A hand knob on a 12 mm shaft sets the hip width of an exoskeleton. This part supports the shaft where it leaves the housing. Heights are from the lid's outer face.

- Centre itself in a 20 mm hole through the 6 mm lid.
- Hold a flanged plastic bush, 14 mm outside with an 11 mm sleeve. Its 20 mm flange lies against this part's inner end, at -6 mm.
- Fix to two M4 threads in the lid, 23 mm either side of the shaft.
- The knob's 26 mm hub turns above it, starting at 5.5 mm. Nothing may touch it.
- The knob is turned by hand with about 1.8 N m.
- Fingers reach this area, so no sharp edges.
- 60 needed a year.

Every working surface here is round and shares the shaft's axis, so I turn it from 6061 bar and drill the two screw holes afterwards in a jig.

A 19.8 mm spigot, 6 mm long, drops into the lid's hole with 0.2 mm of play and ends flush with the lid's inner face, where the bush's flange bears. The flange above is 5 mm thick, which leaves 0.5 mm under the turning hub. Together they give an 11 mm bore of 14 mm diameter, the full length of the bush's sleeve. The bush is pressed in from the inner end, so the bore is made to H7. A square edge at its mouth there can shave the plastic and keep the flange from seating, so the mouth has a 0.5 mm chamfer. That leaves 10.5 mm of full bore round the sleeve, and a ring 2.1 mm wide for the flange to bear on.

The screws are countersunk, so no heads stand up where fingers reach. An M4 countersink is 9 mm across, so at a 23 mm radius it reaches 27.5 mm. A 60 mm flange keeps 2.5 mm of metal outside it. The flange's upper rim is broken by 0.3 mm for fingers.

The part in build123d (millimetres):

```python
"""Knob collar. Z runs outward along the shaft, and the lid's outer face lies at Z = 235.5."""

from build123d import *

ORIGIN = (0, 0)


def pairs(*points):
    """Each point and its image across the centre line."""
    return [(side * x, y) for x, y in points for side in (1, -1)]


CLEAR = {3: 3.4, 4: 4.5, 5: 5.5, 6: 6.6}
SUNK = 2.24  # ISO 10642 head, in diameters
LEAD_IN = 0.4
BAR_Z0 = 7.5
RIB_TOP = 17
BEAM_LID_T = 6
RACK_Z0 = 220
BEAM_Z1 = RACK_Z0 - BAR_Z0 + RIB_TOP
COLLAR_SCREWS = pairs((23, 0))
COLLAR = [(19.8, BEAM_Z1, BEAM_Z1 + BEAM_LID_T), (60, BEAM_Z1 + BEAM_LID_T, 240.5)]
COLLAR_BORE = 14


def boss(d, z0, z1, points=(ORIGIN,), mode=Mode.ADD):
    with Locations(*[(x, y, (z0 + z1) / 2) for x, y in points]):
        Cylinder(d / 2, abs(z1 - z0), mode=mode)


def hole(d, z0, z1, points=(ORIGIN,)):
    boss(d, z0, z1, points, Mode.SUBTRACT)


def seat(d, z0, z1, points=(ORIGIN,), mouth=None):
    """A hole from z0 to z1, chamfered at z0."""
    hole(d, z0, z1, points)
    mouth = mouth or d + 2 * LEAD_IN
    with Locations(*[Location((x, y, z0), (0 if z1 > z0 else 180, 0, 0)) for x, y in points]):
        Cone(mouth / 2, d / 2 - 0.1, (mouth - d) / 2 + 0.1, align=(Align.CENTER, Align.CENTER, Align.MIN), mode=Mode.SUBTRACT)


def countersunk(size, z0, z1, points):
    seat(CLEAR[size], z0, z1, points, SUNK * size)


def turned(steps):
    for d, z0, z1 in steps:
        if d:
            boss(d, z0, z1)


def break_ends(builder, size=0.3):
    rims = builder.edges().filter_by(GeomType.CIRCLE).group_by(Axis.Z)
    chamfer([rims[0].sort_by(SortBy.RADIUS)[-1], rims[-1].sort_by(SortBy.RADIUS)[-1]], size)


with BuildPart() as collar:
    turned(COLLAR)
    break_ends(collar)
    seat(COLLAR_BORE, COLLAR[0][1], COLLAR[1][2], mouth=COLLAR_BORE + 1)  # H7; the bush is pressed in from the chamfered end
    countersunk(4, COLLAR[1][2], COLLAR[1][1], COLLAR_SCREWS)

result = collar.part
```
